Forty of these a year join the wheels of an outdoor washing robot to their axles. Measured outward from the face of the axle bearing's inner ring, which the part must bear on, the 20 mm keyed axle (6 mm key, 32 long) ends at 45.2 mm with an M8 thread for an end screw and a 30 mm washer; the plastic rim seats at 15.7 mm, is centred by a 40 mm bore 30 mm long, and takes three M8 screws on an 80 mm circle. One wheel may have to pass on 35 N m, and in a skidding turn the tyre tilts it with about 28 N m.

The end screw must clamp the hub against the bearing ring, so the hub is 45.7 mm long and stands 0.5 mm proud of the axle's end. A 34 mm nose, 5.7 mm long, reaches the ring.

The rim is plastic, so it gets a broad seat: a flange 100 mm across and 10 mm thick, with the M8 threads right through it. The wheel is centred by a 39.8 mm spigot, not by its screws.

6061-T6 is light and turns well. The key is the point to check: 35 N m at 10 mm radius is 3500 N. On about 26 × 2.5 mm of keyway flank that is 54 MPa, well within the alloy.

Bore and spigot are turned in one chucking so that the wheel runs true. Then the flange is tapped, the keyway broached and the part anodised against the wet.

The part in build123d (millimetres):

```python
"""Hub. Carries a rim on its spigot.
z points outward along the axle; z = 0 is the flange's inner face, 5.7 mm out from the face of the bearing's inner ring."""

from build123d import *

PLATE = 3
TUB_X = 165
SHAFT_D = 20
KEYS = {14: (5, 3, 2.3), 18: (6, 3.5, 2.8), 20: (6, 3.5, 2.8)}  # DIN 6885 A by the shaft: width, depth in the shaft (P9), depth in the hub
HUB_X, HUB_L, HUB_D, HUB_FLANGE, HUB_SPIGOT, HUB_PLAY, HUB_PCD, HUB_NOSE_D = 207, 40, 100, 10, 40, 0.2, 80, 34
BEARING_H = 33.3
UP, DOWN = (Align.CENTER, Align.CENTER, Align.MIN), (Align.CENTER, Align.CENTER, Align.MAX)
CUT = Mode.SUBTRACT


def sunk(places, depth):
    """The same places, further down their own z."""
    return [p * Pos(0, 0, -depth) for p in places]


def drill(places, d, depth, point=False):
    """Holes down the z of each place; a blind one ends in the drill's point."""
    with Locations(*places):
        Cylinder(d / 2, depth, align=DOWN, mode=CUT)
    if point:
        with Locations(*sunk(places, depth)):
            Cone(0, d / 2, 0.3 * d, align=DOWN, mode=CUT)


def rod(place, d, length, mode=Mode.ADD):
    """A cylinder that stands on a place."""
    with Locations(place):
        Cylinder(d / 2, length, align=UP, mode=mode)


def block(x0, x1, y0, y1, z0, z1, mode=Mode.ADD):
    with Locations(((x0 + x1) / 2, (y0 + y1) / 2, (z0 + z1) / 2)):
        Box(x1 - x0, y1 - y0, z1 - z0, mode=mode)


def turned(*corners):
    """Half a section, through corners (radius, z)."""
    return Face(Wire.make_polygon([(r, 0, z) for r, z in corners]))


HUB_HOLES = [Rot(0, 0, angle) * Pos(HUB_PCD / 2, 0, 0) for angle in (60, 180, 300)]
OUTER_X = TUB_X + PLATE
HUB_NOSE = HUB_X - OUTER_X - BEARING_H  # the end screw clamps hub and bearing ring against the axle's collar


def keyed_bore(d, z0, z1):
    width, _, deep = KEYS[d]
    rod(Pos(0, 0, z0), d, z1 - z0, CUT)
    block(0, d / 2 + deep, -width / 2, width / 2, z0, z1, CUT)


bore, nose, spigot = SHAFT_D / 2, HUB_NOSE_D / 2, (HUB_SPIGOT - HUB_PLAY) / 2
with BuildPart() as hub:
    revolve(turned((bore, 0.3 - HUB_NOSE), (bore + 0.3, -HUB_NOSE), (nose - 0.5, -HUB_NOSE), (nose, 0.5 - HUB_NOSE), (nose, 0), (HUB_D / 2 - 0.5, 0), (HUB_D / 2, 0.5), (HUB_D / 2, HUB_FLANGE - 0.5),
                   (HUB_D / 2 - 0.5, HUB_FLANGE), (spigot, HUB_FLANGE), (spigot, HUB_L - 1), (spigot - 1, HUB_L), (bore, HUB_L)), Axis.Z)
    keyed_bore(SHAFT_D, -HUB_NOSE, HUB_L)
    drill(sunk(HUB_HOLES, -HUB_FLANGE), 8, HUB_FLANGE)  # M8

result = hub.part
```
